Joining a 35 mm² cable lug to a 20 mm² internal lead at 100 A continuous is this strap's job; a breaker has five, so 500,000 are needed a year, for dry indoor air up to 40 °C. From the terminal screw's axis and the moulded seat, the lug (6.4 mm hole, 17 mm palm) lies on top, and an M6 nut lies below in a hexagon 10.3 mm across flats. An M3 screw rises through the seat 11 mm inward, to 1.9 mm above it, in a recess 5.3 mm wide and 1.6 mm deep; the lead ends 14 mm inward; a cover tongue hangs 2.3 mm above the seat from 7.9 to 9.5 mm inward. The seat lies between walls 15.3 mm apart, runs 16.7 mm inward, and the housing ends 6 mm outward.

The strap carries 100 A from lug to lead and also shuts in the nut. It is stamped from 2 mm copper, which passes 0.3 mm under the tongue, and silver plated so that the lug joint does not oxidise.

At 15 mm wide the section is 30 mm², or 100/30 = 3.3 A/mm². Across the M3 thread it is still (15 - 3) × 2 = 24 mm², or 4.2 A/mm². The width also covers the hexagon by 2.3 mm on each side, so the nut cannot escape, and leaves only 0.3 mm in the seat, whose sides stop the strap turning when the terminal is tightened.

Two millimetres of copper is a short thread for M3. A collar 1.1 mm down into the recess lengthens it to 3.1 mm, and the screw fills 3.0 mm of that, its own diameter. The recess has room for a collar 5 mm outside and 1.4 mm deep, but the sheet does not hold the copper for it: 2.5 mm inside before tapping, it takes π/4 × (5² - 2.5²) × 3.4 = 50 mm³, and the 5 mm circle it is drawn from has only π/4 × 5² × 2 = 39 mm³. So the collar is 4 mm outside, with its thread rolled in a 2.8 mm hole, not cut. That takes π/4 × (4² - 2.8²) × 3.1 = 20 mm³ of the 25 mm³ there, and the rest is a 1.8 mm hole pierced before drawing; a cut thread's 2.5 mm hole would leave only 0.9 mm to pierce, too small for a punch through 2 mm. The strap is 22 mm long, from the housing's end to just past the lead's joint.

CAD program (OpenSCAD, mm):

```openscad
// Terminal strap.

$fn = 96;

BASE_END = 11;
TERMINAL_Y = 17;
STRAP_W = 15;
STRAP_T = 2;
STRAP_END = 33;
STRAP_R = 1.5;
LUG_HOLE = 6.4;
STRAP_SCREW_Y = 28;
SCREW_HOLE = 2.8;  // for a rolled M3 thread
COLLAR_D = 4;
COLLAR_H = 1.1;
eps = 0.01;

start = BASE_END - TERMINAL_Y;
end = STRAP_END - TERMINAL_Y;

module outline() {
    difference() {
        translate([-STRAP_W / 2, start])
            offset(r = STRAP_R) offset(delta = -STRAP_R)
                square([STRAP_W, end - start]);
        circle(d = LUG_HOLE);
    }
}

// Drawn down out of a strap, to give an M3 screw its own diameter of thread
module tapped_collar(y) {
    difference() {
        union() {
            children();
            translate([0, y, -COLLAR_H])
                cylinder(d = COLLAR_D, h = COLLAR_H + STRAP_T / 2);
        }
        translate([0, y, -COLLAR_H - eps])
            cylinder(d = SCREW_HOLE, h = COLLAR_H + STRAP_T + 2 * eps);
    }
}

tapped_collar(STRAP_SCREW_Y - TERMINAL_Y)
    linear_extrude(STRAP_T) outline();
```
